- Covers a boat's control board against drips and carries a sonar module. 3,000 a year.
- Datum: middle of its rim; x to port, y aft, z up, in mm.
- Tray below: locating lip 84.5 x 68.5 outside, 3 high. Hull screws at x ±51, y ±27.
- Board: 80 x 64, its top at z 8.1.
- Side plugs, already in place when the cover goes on: 8 wide and 10.5 above the board at y -13 on both sides; 7.4 wide and 6.1 above at starboard, y 13; 9.9 wide and 6.1 above at the fore edge, x ±14.
- Battery lead from (21, 26.5): its 15.5 x 8.1 connector must pass through the top.
- Upright socket 22.2 x 9.6 at (-8.5, 24.25), with 3 more aft for its plug's latch; plugged from above.
- On top: module 56 x 36, screws at x ±33, y -4; cable clip screw at (36, 17).

The side plugs are in before the cover, so their openings run down to the rim and the cover drops over them. That also lets the mould form them by shut-off, without slides. Each is 2 mm wider than its connector at the top, spreads by 3° a side, and ends 1 mm above the plug.

The box is 23 mm high, which leaves 3.4 mm of wall and top above the tallest openings. Walls are 2 mm in ABS with 1° of draft. At the rim the inside is 84.7 mm wide, so it slips over the lip with 0.1 mm of play a side.

Two windows in the top pass the battery connector and the upright plug, with 0.8 mm round each and 1 mm more for the latch. Left open, they would let drips onto the board: both lie under the boat's hatch, the battery lead leaves most of its 17.1 x 9.7 mm window open, and behind the plug a gap of 4.8 mm stays open beside the latch. So a pad of closed-cell foam, 54 x 21 and 2 mm thick, is glued over both windows (x -23 to 31, y 15 to 36) once the cover is on. It is a separate piece, slit from its edge to two close holes for the leads, and cut out closely for the plug and its latch. To lift the cover off again, the pad is peeled away first, since the battery connector cannot pass it. The cover's top edge is rounded by only 0.5 mm: behind the plug's window that leaves 1.6 mm of flat for glue, where 2 mm would leave only 0.2. Three bosses hang inside the top for module and clip. Their pilots are 9.5 mm deep, so the screws cannot reach the board.

Ears 2 mm thick lie on those of the tray and share its screws.

CAD program (build123d, mm):

```python
"""Board cover. Its rim lies on z = 0."""

import math
from build123d import *

WIDE_HOLE = 3.4
PILOT_D = 2.3
BOSS_D = 6.5
BLIND_DEEP = 9.5
PIN_DRAFT = 0.55
BOX_SCREW = (51, 27)
BOX_W = 88
BOX_L = 72
BOX_H = 23
BOX_WALL = 2
BOARD_W = 80
BOARD_L = 64
BOARD_T = 1.6
BOARD_UP = 8.5
SOCKETS = {"port motor": ("power", 90, -13), "starboard motor": ("power", 270, 13),
           "servo": ("three", 0, -14), "receiver": ("three", 0, 14), "sonar": ("two", 270, -13)}
SOCKET_SIZES = {"power": (8, 15.4, 8.5), "two": (7.4, 11.5, 6.1), "three": (9.9, 11.5, 6.1)}  # JST VH and XH: wide, deep, high
PLUG_SIZES = {"power": (6, 10.5), "two": (2.8, 6.1), "three": (2.8, 6.1)}  # how far the plug stands out, and its height over its lever
LEAD_AT = (21, 26.5)
LEAD_CLIP = (36, 17)
XT60 = (15.5, 8.1, 22)
MINI_FIT_AT = (-8.5, 24.25)
MINI_FIT = (22.2, 9.6, 12.8)
MINI_FIT_LATCH = 3
WINDOW_PLAY = 0.8
SONAR_Y = -4
SONAR_SCREW_X = 33
SIDES = (-1, 1)


def slope(degrees):
    return math.tan(math.radians(degrees))


def post(x, y, z0, z1, d, draft=0.6):
    """An upright round, d across at z0, that widens toward z1 by its draft."""
    place = Plane((x, y, z0), x_dir=(0.6, 0.8, 0), z_dir=(0, 0, z1 - z0))
    if not draft:
        return Solid.make_cylinder(d / 2, abs(z1 - z0), place)
    return Solid.make_cone(d / 2, d / 2 + abs(z1 - z0) * slope(draft), abs(z1 - z0), place)


def pilot(x, y, mouth, end):
    """The cored hole for a thread-forming screw."""
    return post(x, y, mouth, end, PILOT_D, -PIN_DRAFT)


def tapered(w, l, r, z0, z1, draft, at=(0, 0)):
    """A rounded rectangle w x l at z0 that widens toward z1 by its draft."""
    grow = abs(z1 - z0) * slope(draft)
    with BuildPart() as prism:
        for z, g in ((z0, 0), (z1, grow)):
            with BuildSketch(Plane((*at, z))):
                RectangleRounded(w + 2 * g, l + 2 * g, r + g)
        loft(ruled=True)
    return prism.part.solid()


def corners(x, y):
    return [(a * x, b * y) for a in SIDES for b in SIDES]


def socket_place(name):
    """Where the mouth of a socket lies on the board's top; the socket looks along its own -y."""
    _, turn, across = SOCKETS[name]
    return Rot(0, 0, turn) * Pos(across, -(BOARD_W if turn % 180 else BOARD_L) / 2, BOARD_T)


def box_foot():
    """Plan of the board box with its four ears."""
    with BuildSketch() as foot:
        RectangleRounded(BOX_W + 4, BOX_L + 4, 6)
        with GridLocations(0, 2 * BOX_SCREW[1], 1, 2):
            SlotCenterToCenter(2 * BOX_SCREW[0], 9)
        with Locations(*corners(*BOX_SCREW)):
            Circle(WIDE_HOLE / 2, mode=Mode.SUBTRACT)
    return foot.sketch


def box_notches():
    """Openings in the cover for the hull's plugs, open toward its rim: the cover goes on after them."""
    return [Pos(0, 0, -BOARD_T) * socket_place(name) * Pos(0, -4, 0) * tapered(SOCKET_SIZES[kind][0] + 2, 8, 0.5, BOARD_UP + BOARD_T - BOX_WALL + PLUG_SIZES[kind][1] + 1, -1, 3)
            for name, (kind, _, _) in SOCKETS.items()]


with BuildPart() as cover:
    add(tapered(BOX_W, BOX_L, 4, BOX_H, 0, 1))
    fillet(cover.edges().group_by(Axis.Z)[-1], 0.5)  # small, to leave flat behind the plug's window for the foam pad that is glued over both windows
    extrude(box_foot(), BOX_WALL)
    add(tapered(BOX_W - 2 * BOX_WALL, BOX_L - 2 * BOX_WALL, 2, BOX_H - BOX_WALL, -1, 1), mode=Mode.SUBTRACT)
    add(box_notches(), mode=Mode.SUBTRACT)
    screws = [LEAD_CLIP, *[(s * SONAR_SCREW_X, SONAR_Y) for s in SIDES]]
    add([post(x, y, BOX_H - BLIND_DEEP - 1.5, BOX_H - 1, BOSS_D - 0.5, 1) for x, y in screws])
    add([pilot(x, y, BOX_H + 1, BOX_H - BLIND_DEEP) for x, y in screws], mode=Mode.SUBTRACT)
    with BuildSketch(Plane.XY.offset(BOX_H)):  # windows that pass the battery lead's XT60 and the deck's plug
        for (x, y), (wide, deep, _), latch in ((LEAD_AT, XT60, 0), (MINI_FIT_AT, MINI_FIT, MINI_FIT_LATCH + 1)):
            with Locations((x, y + latch / 2)):
                RectangleRounded(wide + 2 * WINDOW_PLAY, deep + latch + 2 * WINDOW_PLAY, 1)
    extrude(amount=-BOX_WALL, mode=Mode.SUBTRACT)

result = cover.part
```
